- Floating carrier of a floor robot's main roller, its motor and belt; also the start of the suction path.
- Datum: roller axis and the robot's centre plane; x left, y rearward, z up.
- Roller: R19.2, x -75.5 to 72. Left bearing 16 × 5, x 74.8 to 79.8. The right bearing sits on a cap, 16 wide and 2.8 thick, that enters from below.
- Motor: can 27.7, axis at (y -32, z 29.8), face at x 74, two M2.5 threads 16 apart.
- Pivot at (y -44, z 4.8): 6 mm journals in saddles at x -85.3 and 79.3. Float 1 degree down, 5 up; the chassis offers a floor at z -6.7 and a stop ahead of the right pivot.
- Outlet: a sleeve for a 66 × 17 throat, ending at y 29, centred at z 13.8.
- A guard is fitted from below, removable by finger.
- Belt cover: x 76 to 88.4, held by two 2.2 tapping screws at (y -44.3, z 42.1) and (y 10.1, z 17.6); its ears land at x 83.4.
- Belt pull 15 N; suction 2 kPa; hair, grit.
- 200,000 a year.

The hood is an arch of R20.6, which leaves 1.4 round the roller, with walls of 2. Its left end grows into a plate about 2.5 thick that holds both the motor and the pulley bearing. One moulding thus fixes the belt's centre distance, and the 15 N pull stays inside the plate. A shallow round seat takes the motor's end.

Short hollow trunnions, 6 across, carry the float. Behind the hood two bridges do two jobs: the guard's latches pass up through them and snap over their bars, and they land on the chassis floor as the lower stop. A tail ahead of the right trunnion is the upper stop.

The throat leaves rearward above the roller axis, where the roller throws the dirt. Two small ribs on its sides set how far the sleeve goes on. At the right end, rails 16.2 apart guide the bearing cap.

ABS, injection moulded: slides form the two ends, the motor's seat and the throat, and the core draws out downward.

The model, in CadQuery:

```python
"""Roller housing. Drawn in the robot's place: z = 0 is the floor, and the roller's axis lies at y = -18, z = 19.2."""

import math
import cadquery as cq

WALL = 2
STOUT = 2.5
DRAFT = 0.6
COVE = 0.8
SMALL_PILOT = 1.75
BELLY = 10
ROLLER_Y = -18
ROLLER_Z = 19.2
HOOD_R, HOOD_X, HOOD_FOOT = 20.6, (-82, 76), 9
FLOAT_Y = -62
FLOAT_Z = 24
FLOAT_DOWN = 1
TRUNNION_D = 6
BELT_PITCH = 1.5
ROLLER_PULLEY_T = 55
ROLLER_MOTOR = (-50, 49)
BELT_COVER_EARS = [(-62.3, 61.3), (-7.9, 36.8)]
THROAT_W, THROAT_Z, THROAT_END, SLEEVE_L = 66, (24.5, 41.5), 11, 5.5
CLIP_X = (-61, 59.5)
CLIP_Z = 19
CLIP_W = 12
CATCH_REACH = 9.4
SIDES = (1, -1)


def polar(r, angle, centre=(0, 0)):
    return centre[0] + r * math.cos(math.radians(angle)), centre[1] + r * math.sin(math.radians(angle))


def link(x, p, rp, q, rq, thick=4):
    """Two circles and the tangents between them."""
    way = math.degrees(math.atan2(q[1] - p[1], q[0] - p[0]))
    a = math.degrees(math.acos((rp - rq) / math.dist(p, q)))
    return (
        cq.Workplane("YZ", origin=(x, 0, 0))
        .moveTo(*polar(rp, way + a, p))
        .threePointArc(polar(rp, way + 180, p), polar(rp, way - a, p))
        .lineTo(*polar(rq, way - a, q))
        .threePointArc(polar(rq, way, q), polar(rq, way + a, q))
        .close()
        .extrude(thick)
    )


def rods(places, d, x0, x1):
    """Cylinders along x, at places in (y, z)."""
    return cq.Workplane("YZ", origin=(x0, 0, 0)).pushPoints(places).circle(d / 2).extrude(x1 - x0)


def post(at, d, x0, x1):
    """A round post from its root x0 to its tip x1, where it is d across."""
    root = d / 2 + (x1 - x0) * math.tan(math.radians(DRAFT))
    return cq.Workplane(obj=cq.Solid.makeCone(root, d / 2, x1 - x0, cq.Vector(x0, *at), cq.Vector(1, 0, 0)))


ROLLER_AT, FLOAT_AT = (ROLLER_Y, ROLLER_Z), (FLOAT_Y, FLOAT_Z)
ROLLER_MOTOR_SCREWS = [(ROLLER_MOTOR[0] + s * 5.66, ROLLER_MOTOR[1] + s * 5.66) for s in SIDES]
ROLLER_PULLEY_R = ROLLER_PULLEY_T * BELT_PITCH / (2 * math.pi)
BELT_COVER_X = HOOD_X[1] + 12.4
CAP_HALF = 8
TAIL = (-75, 18.5)
HOOD_Y = [ROLLER_Y + s * (HOOD_R + WALL) for s in (-1, 1)]
CATCH_FOOT = BELLY + STOUT + (HOOD_Y[1] + CATCH_REACH - FLOAT_Y) * math.sin(math.radians(FLOAT_DOWN))  # the catches land on the chassis' floor: the lower stop
CATCH_TOP = CATCH_FOOT + 2.5
THROAT_MID = sum(THROAT_Z) / 2


def arch(r, foot, x0, x1):
    flare = (ROLLER_Z - foot) * math.tan(math.radians(1))
    return (
        cq.Workplane("YZ", origin=(x0, 0, 0))
        .moveTo(ROLLER_Y - r - flare, foot)
        .lineTo(ROLLER_Y + r + flare, foot)
        .lineTo(ROLLER_Y + r, ROLLER_Z)
        .threePointArc((ROLLER_Y, ROLLER_Z + r), (ROLLER_Y - r, ROLLER_Z))
        .close()
        .extrude(x1 - x0)
    )


def hood_room():
    x0, x1 = HOOD_X[0] + WALL, HOOD_X[1] - WALL
    ends = cq.Workplane("XY").center((x0 + x1) / 2, -15).rect(x1 - x0, 90).extrude(45, taper=0.5)
    room = arch(HOOD_R, 0, x0 - 1, x1 + 1).intersect(ends)
    return room.edges().filter(lambda e: e.Center().z > 1 and e.Length() < 100).fillet(COVE)


def throat(less):
    return (
        cq.Sketch()
        .rect(THROAT_W - 2 * less, THROAT_Z[1] - THROAT_Z[0] - 2 * less)
        .vertices()
        .fillet(4 - less)
    )


def throat_bore():
    return (
        cq.Workplane("XZ", origin=(0, THROAT_END + 1, THROAT_MID))
        .placeSketch(throat(1.9))
        .extrude(THROAT_END + 1 - (ROLLER_Y + 6), taper=DRAFT)
    )


def backward(y):
    """The throat's middle at y, looking along +y."""
    return cq.Workplane(cq.Plane((0, y, THROAT_MID), (1, 0, 0), (0, 1, 0)))


def end_zone(s):
    """Where the drive plate (s = 1) or the idle arm lies: its inner face has draft."""
    inner = (HOOD_X[1] - WALL - 0.7) if s > 0 else (HOOD_X[0] + WALL + 0.3)
    return (
        cq.Workplane("XY")
        .center((inner + s * 150) / 2, -25)
        .rect(abs(s * 150 - inner), 250)
        .extrude(100, taper=0.5)
    )


def catches():
    """Two bridges behind the hood, which the guard's latches pass through."""
    width, y = CLIP_W + 1, HOOD_Y[1]
    floor = cq.Workplane("XY", origin=(0, 0, CATCH_FOOT))
    gaps = (
        floor.pushPoints([(x, y + (CATCH_REACH - 4) / 2) for x in CLIP_X])
        .rect(width, CATCH_REACH)
        .extrude(CATCH_TOP - CATCH_FOOT)
    )
    return (
        floor.pushPoints([(x, y + (CATCH_REACH - 1) / 2) for x in CLIP_X])
        .rect(width + 4, CATCH_REACH + 1)
        .extrude(CATCH_TOP - CATCH_FOOT)
        .cut(gaps)
    )


x0, x1 = HOOD_X
arm = link(x0, FLOAT_AT, 5, (-35, FLOAT_Z), 9).union(
    link(x0, (TAIL[0], TAIL[1] + 3), 3, FLOAT_AT, 5)  # its tail limits the float
)
plate = (
    link(x1 - 4, ROLLER_MOTOR, 14.6, ROLLER_AT, ROLLER_PULLEY_R + 3.2)
    .union(link(x1 - 4, FLOAT_AT, 5, (-40, 30), 14))
    .union(link(x1 - 4, BELT_COVER_EARS[0], 3.5, ROLLER_MOTOR, 9))
    .union(link(x1 - 4, BELT_COVER_EARS[1], 3.5, ROLLER_AT, 12))
)

housing = (
    arch(HOOD_R + WALL, HOOD_FOOT, x0, x1)
    .union(arm.intersect(end_zone(-1)))
    .union(plate.intersect(end_zone(1)))
    .union(backward(ROLLER_Y).placeSketch(throat(-0.06)).extrude(THROAT_END - ROLLER_Y, taper=DRAFT))
)
# the hollow corner between the throat and the hood
housing = (
    housing.edges(cq.selectors.BoxSelector((-35, -17, 23), (35, 5, 43), boundingbox=True))
    .edges("not >Z")
    .fillet(COVE)
)

# the outlet's sleeve stops at these ribs
ribs = (
    backward(ROLLER_Y + 6)
    .pushPoints([(s * THROAT_W / 2, 0) for s in SIDES])
    .rect(3, 4)
    .extrude(THROAT_END - SLEEVE_L - (ROLLER_Y + 6), taper=DRAFT)
)
# ledges for the guard's hooks
ledges = (
    cq.Workplane("XY", origin=(0, 0, HOOD_FOOT))
    .pushPoints([(x, HOOD_Y[0]) for x in CLIP_X])
    .rect(CLIP_W, 2.4)
    .extrude(CLIP_Z - HOOD_FOOT, taper=DRAFT)
)
housing = housing.union(ribs).union(ledges).union(catches())
housing = (
    housing.cut(hood_room())
    .cut(throat_bore())
    .cut(rods([ROLLER_MOTOR], 28, 60, x1 - WALL))  # the motor's seat
)

# rails of the bearing cap
rails = (
    cq.Workplane("YX", origin=(x0 + 2.8, ROLLER_Y, ROLLER_Z + HOOD_R - 1.5))
    .pushPoints([(s * (CAP_HALF + 1.05), 0) for s in SIDES])
    .rect(1.9, 3.6)
    .extrude(ROLLER_Z + HOOD_R - 1.5 - HOOD_FOOT, taper=0.5)
)
cap_stop = (
    cq.Workplane("YX", origin=(x0 + 2.7, ROLLER_Y, ROLLER_Z + HOOD_R + 1))
    .rect(2, 3.4)
    .extrude(HOOD_R + 1 - CAP_HALF, taper=DRAFT)
)
housing = (
    housing.union(rails)
    .union(cap_stop)
    .union(rods([FLOAT_AT], TRUNNION_D, x0 - 6.3, x0))
    .union(rods([FLOAT_AT], TRUNNION_D, x1, x1 + 6.3))
    .cut(rods([FLOAT_AT], 2.6, x0 - 6.3, x0 + 0.6))
    .cut(rods([FLOAT_AT], 2.6, x1 - 0.4, x1 + 6.3))
    .union(post(ROLLER_AT, 19.6, x1, x1 + 3.8))  # seat of the pulley's bearing
)
for ear in BELT_COVER_EARS:
    housing = housing.union(post(ear, 5, x1, BELT_COVER_X - 5))
housing = housing.edges(
    cq.selectors.BoxSelector(
        (x1 - 0.1, ROLLER_Y - 10.5, ROLLER_Z - 10.5),
        (x1 + 0.1, ROLLER_Y + 10.5, ROLLER_Z + 10.5),
        boundingbox=True,
    )
).fillet(COVE)

# a chamfer at the mouth of the bearing's bore
lead_in = cq.Workplane(
    obj=cq.Solid.makeCone(7.92, 8.37, 0.45, cq.Vector(x1 + 3.35, *ROLLER_AT), cq.Vector(1, 0, 0))
)
housing = (
    housing.cut(rods([ROLLER_AT], 15.94, x1 - 1.2, x1 + 3.8))
    .cut(lead_in)
    .cut(rods([ROLLER_AT], 13, x1 - WALL - 0.5, x1))
    .cut(rods([ROLLER_MOTOR], 10.1, x1 - WALL - 1, x1))
    .cut(rods(ROLLER_MOTOR_SCREWS, 2.8, x1 - WALL, x1))
    .cut(rods(BELT_COVER_EARS, SMALL_PILOT, x1 - 0.6, BELT_COVER_X - 5))
)

result = housing
```
